- Job: the hollow motor shaft of a robot joint, which drives the gear's wave generator at up to 3,200 rpm.
- Datum: the shaft's front end, z toward the rear.
- Bearings: 40 mm bore, 7 mm wide, starting at z = 0 and z = 96. The rear one takes thrust both ways, about 370 N.
- Wave generator: 43 mm bore, from z = 10 to 27, fitted from the front.
- Lip seal for 48 mm, from z = 36.3 to 43.3; gear grease in front of it.
- Magnet ring: 72 mm bore, from z = 53.5 to 85.5, fitted from the rear.
- Brake hub: 40 mm bore (39.97 mm, a press fit), from z = 103 to 113, hard against the rear bearing's inner ring. Encoder ring: against the end face at z = 131.
- A 25 mm cable tube turns slowly inside. Its bearing, 32 mm outside and 4 mm wide, ends at z = 131.
- Torque 6.5 N·m.
- Number: 600 a year.

Torque is small here; running true and sealing matter. The seal rubs at π × 0.048 × 3,200 / 60 = 8 m/s, so its land is hardened and ground. That calls for 42CrMo4. Land and seats are ground in one set-up, so they share one axis.

The diameters step up from both ends to a 75 mm collar at z = 51.5, so every part slides on from its own side. The collar stops the magnet ring. The step to the 48 mm land stops the wave generator, whose seat is 43.05 mm, a 0.05 mm press fit. A shoulder at z = 96 passes rearward thrust to the rear bearing. Forward thrust reaches it through the brake hub behind its inner ring: 0.046 mm tight, the hub holds about 2 kN. The bearing journals are 0.016 mm over size.

A 30 mm bore leaves 2.5 mm round the cable tube. At the rear it opens to just under 32 mm for the tube's bearing.

The land's front edge, at z = 27, is rounded to 1 mm and polished, as the seal slides on over it. A free lip is 1 to 2 mm narrower than its 48 mm shaft. A chamfer from 47 mm would meet it with a sharp corner, up to 1 mm too wide, and could cut it; the rounding starts at 46 mm. The lip faces the grease, so the seal goes on back first and a rounding is enough. The flat face inside the rounding, from 43 to 46 mm, stops the wave generator.

CAD program (CadQuery, mm):

```python
"""Large rotor shaft. Its front end, the brief's datum, lies at z = 12 here."""

import cadquery as cq

BEARING_WIDTH = 7
SPIGOT = 3
REAR_WALL = 9
TUBE_BEARING_WIDTH = 4

# z runs from the coupling's face into the housing
flange, gear_length, cam_length = 16, 40, 17
stack, winding, rotor_bore = 32, 6.5, 72
journal_d, land, shaft_bore, tube_bearing, spacer = 40, 48, 30, 32, 35

carrier_z = flange + gear_length
stack_z = carrier_z + 3 + winding
wall_z = stack_z + stack + winding + 2
brake_z = wall_z + REAR_WALL
board_z = brake_z + spacer
brake_top = board_z - 11
shaft_end = brake_top + TUBE_BEARING_WIDTH
bearing_z = flange + SPIGOT - BEARING_WIDTH
rear_z = brake_z - BEARING_WIDTH
cam_z = flange + 6


def rotor_shaft():
    """Front journal, wave generator's seat (0.05 tight), the seal's land with its front edge rounded and polished for the lip, magnet ring's seat (bonded), the rear journal for bearing, brake hub and encoder, and in it the seat of the cable tube's bearing."""
    bore = shaft_bore / 2
    journal = journal_d / 2 + 0.008
    cam = journal_d / 2 + 1.525
    magnet = rotor_bore / 2 - 0.02
    seat = tube_bearing / 2 - 0.008
    cam_end = cam_z + cam_length
    return (
        cq.Workplane("XZ")
        .moveTo(bore, bearing_z)
        .lineTo(journal - 0.4, bearing_z)
        .lineTo(journal, bearing_z + 0.4)
        .lineTo(journal, flange + SPIGOT)
        .lineTo(cam - 0.3, flange + SPIGOT)
        .lineTo(cam, flange + SPIGOT + 1)
        .lineTo(cam, cam_end)
        .lineTo(land / 2 - 1, cam_end)
        .radiusArc((land / 2, cam_end + 1), -1)
        .lineTo(land / 2, stack_z - 3)
        .radiusArc((land / 2 + 1, stack_z - 2), 1)
        .lineTo(magnet + 1.5, stack_z - 2)
        .lineTo(magnet + 1.5, stack_z)
        .lineTo(magnet, stack_z)
        .lineTo(magnet, stack_z + stack - 0.5)
        .lineTo(magnet - 0.5, stack_z + stack)
        .lineTo(cam, stack_z + stack)
        .lineTo(cam, rear_z)
        .lineTo(journal, rear_z)
        .lineTo(journal, shaft_end - 0.4)
        .lineTo(journal - 0.4, shaft_end)
        .lineTo(seat + 0.3, shaft_end)
        .lineTo(seat, shaft_end - 0.3)
        .lineTo(seat, brake_top)
        .lineTo(bore + 0.3, brake_top)
        .lineTo(bore, brake_top - 0.3)
        .close()
        .revolve(360, (0, 0, 0), (0, 1, 0))
    )


result = rotor_shaft()
```
